Each pole of our 12 kV breaker needs a load-side conductor that carries 630 A from the interrupter's copper seat out to the customer's busbar.

Measured backward from the pole's axis: the seat's foot rests on the conductor's upper face from 38 to 50 mm, and can't be reached again. Cast epoxy encloses the conductor as far as 173 mm. The last part of the epoxy is a nose 62 mm across, whose axis lies 8 mm below the conductor's middle. A ring current transformer with a 62.5 mm bore is slipped over the free end onto that nose.

The customer's joint is a 40 mm bar end: two M12 bolts 40 mm apart, the outer one at 268 mm. A jumper may pull down on that bolt with 500 N.

Outdoors, -40 to +40 °C, no retightening for ten years. Three per breaker, 6,000 a year.

Flat copper bar already has the shape the customer's joint asks for, so the part is 40 x 8 mm ETP bar, sawn to 250 mm and drilled. It carries 630 A / 320 mm² = 2 A/mm², and 3 A/mm² beside a bolt hole.

The jumper decides the temper. It pulls 268 - 173 = 95 mm outside the resin: 500 N x 95 mm / 427 mm³ = 111 MPa. Annealed copper would bend, so the bar is hard-drawn R300, which yields at about 250 MPa. The inner end is torch brazed with the bar in water-cooled jaws, over 120 mm from where it leaves the resin, so it stays hard there.

The corners stay 23 mm from the nose's axis. That leaves over 7 mm of epoxy round them.

The holes are 13.5 mm, 20 and 60 mm from the end. Silver plating, put on after brazing, keeps the bolted faces conducting without care.

The part in build123d (millimetres):

```python
"""Lower terminal. y runs backward from the bar's inner end, which lies 38 behind the pole's axis; z = 0 is the middle of its thickness."""

import functools
from build123d import *

CLEAR = {2.5: 3, 3: 3.4, 4: 4.5, 5: 5.5, 6: 6.6, 8: 9, 10: 11, 12: 13.5}
BAR_W, BAR_T, BAR_EDGE, BAR_HOLE_END, BAR_HOLE_PITCH = 40, 8, 1, 20, 40  # bar end 40
LOWER_BAR_FROM = 38
LOWER_BAR_TO = 288
BAR_HOLES = [(0, LOWER_BAR_TO - LOWER_BAR_FROM - BAR_HOLE_END - k * BAR_HOLE_PITCH) for k in range(2)]


@functools.cache
def make_lower_terminal():
    with BuildPart() as bar:
        with BuildSketch(Plane.XZ):
            RectangleRounded(BAR_W, BAR_T, BAR_EDGE)
        extrude(amount=LOWER_BAR_FROM - LOWER_BAR_TO)
        with Locations(*BAR_HOLES):
            Hole(CLEAR[12] / 2)  # bar end 40
    return bar.part


result = make_lower_terminal()
```
